- Job: carry up to 5 mL of liquid below a hand pipette, once, with the level visible.
- Datum: the part's mouth, depths downward.
- Pipette cone: end at 15 mm after a 35 N push, 14.6 mm across, widening 0.07 mm in diameter per mm upward. Airtight, held by the push alone; size errors of 0.1 mm must still seal.
- Ejector sleeve: bore 16.5 mm, rests 2 mm above the mouth, stroke 4 mm.
- Rack: plate top at 19 mm, holes 13.5 mm, pitch 20 mm, floor at 162 mm. It takes the hardest push, 60 N; design for 67 N.
- Tubes: bore 13 mm, 120 mm deep, last 20 mm tapering to 5 mm. The outlet reaches the floor with the rack's seat 15 mm clear of the tube.
- Sideways: 1 N at the outlet.
- 121 °C steam; ethanol, bleach; wet gloves.
- At most 4 g.
- 5,000,000 a year.

The cone has to seal and must not rock, so the socket grips it at two short lands of its own taper, one at the mouth and one from 12 mm down. The wall between them stays clear of the cone. A ledge at 18 mm lies deep enough for a socket 0.1 mm too wide to wedge first.

Medical polypropylene stands the steam and the liquids, stretches over the cone and shows the level when uncoloured. It is injection moulded in one piece. Outside and bore both narrow toward the outlet, so cavity and core draw along the axis.

A flat shoulder at 19 mm, 15.2 mm across, rests on the rack. The 12.7 mm barrel below it enters the tubes, and a 40 mm nozzle reaches into their tapered floor. At 160 mm long, the tip hangs 2 mm off the rack's floor, so the nozzle never takes the push. A 0.7 mm barrel wall keeps the mass to 3.6 g. The flat rim takes the sleeve, and 18 low ribs give fingers a hold.

The part in CadQuery (millimetres):

```python
"""Tip."""

import cadquery as cq

LENGTH = 160
RIM_L, RIM_D, RIM_END_D = 1.8, 18, 17.8
COLLAR_L, COLLAR_D, COLLAR_END_D = 19, 16.9, 16.4
BEVEL_L, SHOULDER_D = 2.2, 15.2
BARREL_L, BARREL_D, BARREL_END_D = 101, 12.7, 10.9  # draft rounded up to 0.5° a side
NOZZLE_D, NOZZLE_END_D = 10.4, 2.3
STEP_R, EDGE_R, CORNER_R = 0.1, 0.2, 0.3
BEVEL_Z = COLLAR_L - BEVEL_L
STEP_Z = COLLAR_L + BARREL_L
RIBS, RIB_R = 18, 1.2
CREST_D, CREST_END_D = 17.5, 17.1
CONE_END_D, CONE_TAPER = 14.6, 0.07  # the taper of hand pipettes, on the diameter
ENTRY, SQUEEZE = 15, 0.035  # its depth and its press in the socket after a usual push
MOUTH_D, LEAD_L = 16.2, 0.6  # lead-in
GUIDE_Z = 2  # the guide land ends here; it keeps the tip from rocking
RELIEF_Z, RELIEF_D, RAMP_R = 10, 15.3, 3  # the waist stays clear of the cone
SEAL_Z = 12  # the seal land, far from the gates, runs from here to the ledge
LEDGE_Z, LEDGE_D = 18, 12
WALL = 0.7
BLEND_L = 3  # the bore starts to narrow this far before the step
ORIFICE_D = 1.1  # leaves a wall of 0.6


def land(z):
    """The point of the socket's taper that lies z from the mouth, in a half section."""
    return (CONE_END_D - SQUEEZE + CONE_TAPER * (ENTRY - z)) / 2, z


def corners(z):
    """Selects the corners of a half section that lie z from the mouth, off the axis."""
    return cq.selectors.BoxSelector((0.01, z - 0.01, -1), (RIM_D, z + 0.01, 1))


def make_outside():
    """Rim, ribbed collar, bevelled shoulder, barrel, step and nozzle."""
    # Collar and ribs
    collar = (
        cq.Workplane("XZ")
        .polyline([(0, 0), (COLLAR_D / 2, 0), (COLLAR_END_D / 2, COLLAR_L), (0, COLLAR_L)])
        .close()
        .revolve()
    )
    rib_section = cq.Wire.makeCircle(RIB_R, cq.Vector(RIB_R - CREST_D / 2, 0, 0), cq.Vector(0, 0, 1))
    run = cq.Vector((CREST_D - CREST_END_D) / 2, 0, COLLAR_L)
    rib = cq.Solid.extrudeLinear(rib_section, [], run)
    ribs = (
        cq.Workplane("XY")
        .polarArray(0, 180 / RIBS, 360, RIBS)
        .eachpoint(lambda loc: rib.moved(loc))
    )
    # The ribs run out in the shoulder's bevel
    bevel = (
        cq.Workplane("XZ")
        .polyline([(SHOULDER_D / 2, COLLAR_L), (CREST_D / 2, BEVEL_Z), (CREST_D / 2, COLLAR_L)])
        .close()
        .revolve()
    )
    # Rim
    rim = cq.Workplane(obj=cq.Solid.makeCone(RIM_D / 2, RIM_END_D / 2, RIM_L))
    # Barrel and nozzle
    section = (
        cq.Sketch()
        .polygon([(0, COLLAR_L), (BARREL_D / 2, COLLAR_L), (BARREL_END_D / 2, STEP_Z),
                  (NOZZLE_D / 2, STEP_Z), (NOZZLE_END_D / 2, LENGTH), (0, LENGTH), (0, COLLAR_L)])
        .vertices(corners(STEP_Z))
        .fillet(STEP_R)
        .reset()
        .vertices(corners(LENGTH))
        .fillet(EDGE_R)
        .reset()
    )
    barrel = cq.Workplane("XZ").placeSketch(section).revolve()
    # Both edges of the shoulder
    shoulder = cq.selectors.BoxSelector((-RIM_D, -RIM_D, COLLAR_L - 0.01), (RIM_D, RIM_D, COLLAR_L + 0.01))
    return collar.union(ribs).cut(bevel).union(rim).union(barrel).edges(shoulder).fillet(CORNER_R)


def make_bore():
    """The room inside: lead-in, guide land, relief, seal land, ledge, barrel and nozzle."""
    section = (
        cq.Sketch()
        .polygon([(0, 0), (MOUTH_D / 2, 0), land(LEAD_L), land(GUIDE_Z), (RELIEF_D / 2, RELIEF_Z),
                  land(SEAL_Z), land(LEDGE_Z), (LEDGE_D / 2, LEDGE_Z), (BARREL_D / 2 - WALL, COLLAR_L),
                  (BARREL_END_D / 2 - WALL, STEP_Z - BLEND_L), (ORIFICE_D / 2, LENGTH), (0, LENGTH), (0, 0)])
        .vertices(corners(RELIEF_Z) + corners(SEAL_Z))
        .fillet(RAMP_R)
        .reset()
        .vertices(corners(LEAD_L) + corners(LEDGE_Z))
        .fillet(CORNER_R)
        .reset()
    )
    return cq.Workplane("XZ").placeSketch(section).revolve()


result = make_outside().cut(make_bore())
```
